We need the top cover of a small toy servo, 90,000 a year. Datum is the output axis at the case's joint face, z up; room is x ±10, y -20 to 10. The output gear, 14.9 mm across, ends at z 9.0, and its 6.0 mm shaft rises on to a turning horn whose 9 mm hub faces down at z 13.3. The cap guides that shaft and takes the horn's push. A lug on the gear, radii 4.3 to 6.5 mm, 2 mm high and 24° wide, points to +y at mid-swing; it must run free for 90° each way and be stopped soon after, against 0.31 N·m. A 1.5 mm gear pin at (-0.47, -8.99) needs its tip held at z 10.8; its gear ends at 9.1. The case has 1 mm tongues, 15.9 mm over their outsides, and 1.6 mm screws rise 4.9 mm at x ±7.4, y 7.4 and -17.4.

One moulding has to be bearing, end stop and lid. ABS does all three at this slow speed.

The shaft runs in a 6.12 mm bore, 3 mm long, with a tapered mouth below so the cap drops over it blind. That mouth narrows from 6.72 mm at 15° a side and meets the bore at 6.13 mm. At 18° it would close to 6.005 mm there and leave the shaft 0.005 mm of play instead of 0.12, less than a moulding can hold. The roof rises in a cone to a 9 mm face, 0.1 mm under the horn's hub, which then takes a push from above.

Inside, a ring track clears the lug by 0.2 mm. A 146° block fills the rest of the ring and stops the lug 95° from the middle. At 5.4 mm mean radius the stall torque presses with 57 N on 2.2 x 1.8 mm, or 14 MPa.

A short boss holds the pin in a 1.52 mm seat with a lead-in. Corner posts have 1.25 mm pilots, 6 mm deep, for the screws. The flanks are 1.9 mm thick and fluted 0.8 mm deep.

CAD program (FreeCAD, mm):

```python
"""Servo cap. The output axis is z; z = 0 lies 3 mm below the joint face, which is at SERVO_DECK."""

import math
import FreeCAD as App
import Part
from FreeCAD import Vector

GAP = 0.05  # the four outer sides stand this far inside the room
GRID = 10.0
HALF = GRID - GAP
EDGE = 0.3
LEAD_IN = 0.3
RUN = 0.12
MOULDED_RUN = 0.2
SHELL = 1.4  # thickness of the roof
DRAFT = 0.6
PIN_BOSS = 3.6
CASE_PILOT = 1.25
SERVO_END = -20 + GAP
SERVO_TOP = 15.0
SERVO_DECK = 3.0
SERVO_BOTTOM = -18.5
SERVO_ROOM = (8.05, -18.85, 7.95)  # half width, then both ends
SERVO_SCREWS = [(x, y) for x in (-7.4, 7.4) for y in (7.4, -17.4)]
FLUTES, FLUTE_DEEP = [(-16.0, -9.2), (-8.0, -1.2), (0.0, 5.6)], 0.8
SERVO_STAGES = [(0.25, 8, 32), (0.3, 12, 48), (0.4, 10, 35), (0.4, 9, 36)]  # 224 to 1
PIN_AT = App.Rotation(Vector(0, 0, 1), -3).multVec(Vector(0, -SERVO_STAGES[3][0] * sum(SERVO_STAGES[3][1:]) / 2, 0))
GEAR_Z = [(3.3, 4.5, 6.4), (4.7, 6.2, 8.8), (6.5, 8.5, 12.1), (8.9, 12.0, 20.6)]  # wheel from, wheel to, pinion or shaft to
SERVO_PIN, SERVO_PIN_LONG, SERVO_PIN_Z = 1.5, 11.8, 2.0  # a needle roller to DIN 5402-3, whose close length suits its two blind seats
OUTPUT_D = 6.0
HORN_HUB = 9.0
CAP_BOSS = 16.2
LUG_OUT, LUG_IN, LUG_HIGH, LUG_ANGLE, SERVO_SWING, OVERRUN = 6.5, 4.3, 2.0, 24, 90, 5
LUG_TRACK_TOP = GEAR_Z[3][1] + LUG_HIGH + MOULDED_RUN
ORIGIN = Vector(0, 0, 0)
WAY = {"+z": Vector(0, 0, 1), "-z": Vector(0, 0, -1)}


def bar(x, y, z):
    """A box between two limits on each axis; a single number reaches that far to both sides."""
    limits = [sorted(v) if isinstance(v, tuple) else (-v, v) for v in (x, y, z)]
    return Part.makeBox(*(b - a for a, b in limits), Vector(*(a for a, b in limits)))


def rod(at, way, d, long, taper=0):
    if taper:
        return Part.makeCone(d / 2, d / 2 - long * math.tan(math.radians(taper)), long, Vector(at), WAY[way])
    return Part.makeCylinder(d / 2, long, Vector(at), WAY[way])


def lead_in(at, way, d, size=LEAD_IN):
    """Chamfers the mouth of a bore that runs from `at` along `way`."""
    return Part.makeCone(d / 2 + size, d / 2, size, Vector(at), WAY[way])


def bore(at, way, d, long):
    return rod(at, way, d, long).fuse(lead_in(at, way, d))


def outline(points):
    return Part.makePolygon([Vector(*p) for p in points + points[:1]])


def servo_shell(low, high):
    """A slice of the case with its fluted flanks."""
    shell = bar(HALF, (SERVO_END, HALF), (SERVO_BOTTOM, SERVO_TOP))
    shell = shell.makeChamfer(EDGE, shell.Edges)
    shell = shell.common(bar(HALF, (SERVO_END, HALF), (low, high)))
    for side in (1, -1):
        for flute in FLUTES:
            shell = shell.cut(bar((side * HALF, side * (HALF - FLUTE_DEEP)), flute, (-0.4, SERVO_TOP - 1.2)))
    return shell


def screw_post(size, high, lean):
    """A post with its inner corner at the origin; it widens upwards, and a cone rounds the corner."""
    along_y = Part.Face(outline([(0, 0, 0), (-lean, 0, high), (size, 0, high), (size, 0, 0)])).extrude(Vector(0, size, 0))
    along_x = Part.Face(outline([(0, 0, 0), (0, size, 0), (0, size, high), (0, -lean, high)])).extrude(Vector(size, 0, 0))
    corner = Part.makeCone(0, lean, high, ORIGIN, WAY["+z"], 90).rotated(ORIGIN, WAY["+z"], 180)
    return along_y.multiFuse([along_x, corner]).removeSplitter()


def servo_room(z, deep, posts):
    half, front, back = SERVO_ROOM
    lean = deep * math.tan(math.radians(DRAFT))
    wires = []
    for inset, level in ((0, z), (lean, z + deep)):
        x, y1, y2 = half - inset, front + inset, back - inset
        wires.append(outline([(-x, y1, level), (x, y1, level), (x, y2, level), (-x, y2, level)]))
    room = Part.makeLoft(wires, True, True)
    post = screw_post(posts + 2, deep, lean)
    for (x, y), turn in zip(SERVO_SCREWS, (90, 180, 0, 270)):
        corner = Vector(x - math.copysign(posts / 2, x), y - math.copysign(posts / 2, y), z)
        room = room.cut(post.rotated(ORIGIN, WAY["+z"], turn).translated(corner))
    return room


roof, gear = SERVO_TOP - SHELL, GEAR_Z[3][1]
inner, outer, ceiling = LUG_IN - MOULDED_RUN, LUG_OUT + MOULDED_RUN, LUG_TRACK_TOP

cap = servo_shell(SERVO_DECK, SERVO_TOP)
cap = cap.cut(servo_room(SERVO_DECK, roof - SERVO_DECK, 3.2))
cap = cap.cut(bar(HALF, (HALF - 1, HALF), (4.5, 9.5)))
boss = Part.makeCone(outer + 1.6, HORN_HUB / 2, CAP_BOSS - SERVO_TOP, Vector(0, 0, SERVO_TOP))
cap = cap.fuse(boss).removeSplitter()  # rises to the thrust face under the horn
cap = cap.cut(rod((0, 0, roof), "+z", 2 * outer, ceiling - roof))  # track of the output gear's lug
cap = cap.fuse(rod((0, 0, ceiling), "-z", 2 * inner, ceiling - gear - 0.1)).removeSplitter()
stop_angle = 360 - 2 * (SERVO_SWING + OVERRUN) - LUG_ANGLE
stop = Part.makeCylinder(outer, ceiling - gear - 0.2, Vector(0, 0, gear + 0.2), WAY["+z"], stop_angle)
cap = cap.fuse(stop.rotated(ORIGIN, WAY["+z"], 270 - stop_angle / 2)).removeSplitter()
cap = cap.cut(rod((0, 0, CAP_BOSS), "-z", OUTPUT_D + RUN, 3.0))
cap = cap.cut(rod((0, 0, gear + 0.1), "+z", OUTPUT_D + RUN + 2 * LEAD_IN, CAP_BOSS - 3 - gear - 0.1, taper=15))  # ends just wider than the bore, so that no lip grips the shaft
cap = cap.fuse(rod(PIN_AT + Vector(0, 0, roof), "-z", PIN_BOSS, roof - GEAR_Z[2][2] - 0.1)).removeSplitter()
cap = cap.cut(bore(PIN_AT + Vector(0, 0, GEAR_Z[2][2] + 0.1), "+z", SERVO_PIN + 0.02, SERVO_PIN_Z + SERVO_PIN_LONG - GEAR_Z[2][2]))
for x, y in SERVO_SCREWS:
    cap = cap.cut(rod((x, y, SERVO_DECK), "+z", CASE_PILOT, 6.0))

result = cap.removeSplitter()
Part.show(result)
```
